Mouldings in a circuit breaker's pole need a metal thread for M6 screws, four in a spacer between the terminals and one in the drive link, so 7,500 a year. Measured from the moulding's face, the spacer's bolts reach 13.8 mm deep and the link's adjustable stud up to 14 mm; the compound around is at least 18 mm thick, and cross holes leave 26 mm of depth in the spacer and 32 mm in the link. Each spacer bolt pulls with about 800 N in a fault, the link's stud pushes with an estimated 1.6 kN, and the compound flows round the piece under pressure while it is moulded.

The thread must outreach a 14 mm screw, stay clean during moulding and not pull out. I make it 16 mm deep in a body 22 mm long, which leaves 4 mm of solid brass below the tap drill's 18 mm. Compound can't enter from that end.

The body is 10 mm in diameter, so at least 4 mm of moulding is left on each side of it across the thickness. A waist 3 mm wide and 8.5 mm across lets the compound lock in. At 800 N the ring of compound in it is sheared at 800 / (π × 10 × 3) = 8.5 MPa, and the brass left round the thread sees 800 / (π/4 × (8.5² − 6²)) = 28 MPa.

C360 brass cuts freely, and apart from a knurl every feature is round or on the axis, so a lathe finishes the piece from 10 mm bar and parts it off, which suits 7,500 a year. Against turning, a smooth round body would have only the moulding's grip, which can't be relied on: it could spin when a bolt or the link's lock nut is tightened. So the 9.5 mm of body below the waist has a straight knurl of 1 mm pitch, with 30 grooves 0.5 mm deep. The same lathe turns this length to 9.5 mm and rolls the knurl, which brings it back up to 10 mm. A torque of 10 N·m, about the most for an M6 bolt of class 8.8, shears the compound in the grooves, 0.95 mm wide at the mouth, at 10,000 / 5 / (30 × 0.95 × 9.5) = 7.4 MPa. The knurled piece still needs a torque test.

The model, in CadQuery:

```python
"""Insert."""

import cadquery as cq

PITCH, RUN_OUT = {5: 0.8, 6: 1}, 2
INSERT_D, INSERT_L, INSERT_THREAD, INSERT_WAIST, INSERT_WAIST_W = 10, 22, 16, 8.5, 3
KNURL_GROOVES, KNURL_DEPTH = 30, 0.5  # 1 mm pitch, rolled from 9.5 mm up to INSERT_D


def ring(outside, bore, length):
    return cq.Workplane("XY").circle(outside / 2).circle(bore / 2).extrude(length)


def tapped(d, depth):
    """A blind metric thread with the tap drill's run-out."""
    drill = cq.Workplane("XY").circle((d - PITCH[d]) / 2).extrude(-(depth + RUN_OUT * PITCH[d]))
    return cq.Workplane("XY").circle(d / 2).extrude(-depth).union(drill)


def insert_body():
    waist = ring(INSERT_D + 1, INSERT_WAIST, INSERT_WAIST_W)
    return (
        cq.Workplane("XY")
        .circle(INSERT_D / 2)
        .extrude(-INSERT_L)
        .cut(waist.translate((0, 0, -(INSERT_L + INSERT_WAIST_W) / 2)))
    )


def knurl():
    """The 90 degree grooves that key the blind end against turning; they run out in the waist."""
    grooves = cq.Workplane("XY").polarArray(INSERT_D / 2, 0, 360, KNURL_GROOVES).polygon(4, 2 * KNURL_DEPTH)
    return grooves.extrude(-INSERT_L / 2).translate((0, 0, -INSERT_L / 2))


result = insert_body().cut(knurl()).cut(tapped(6, INSERT_THREAD))
```
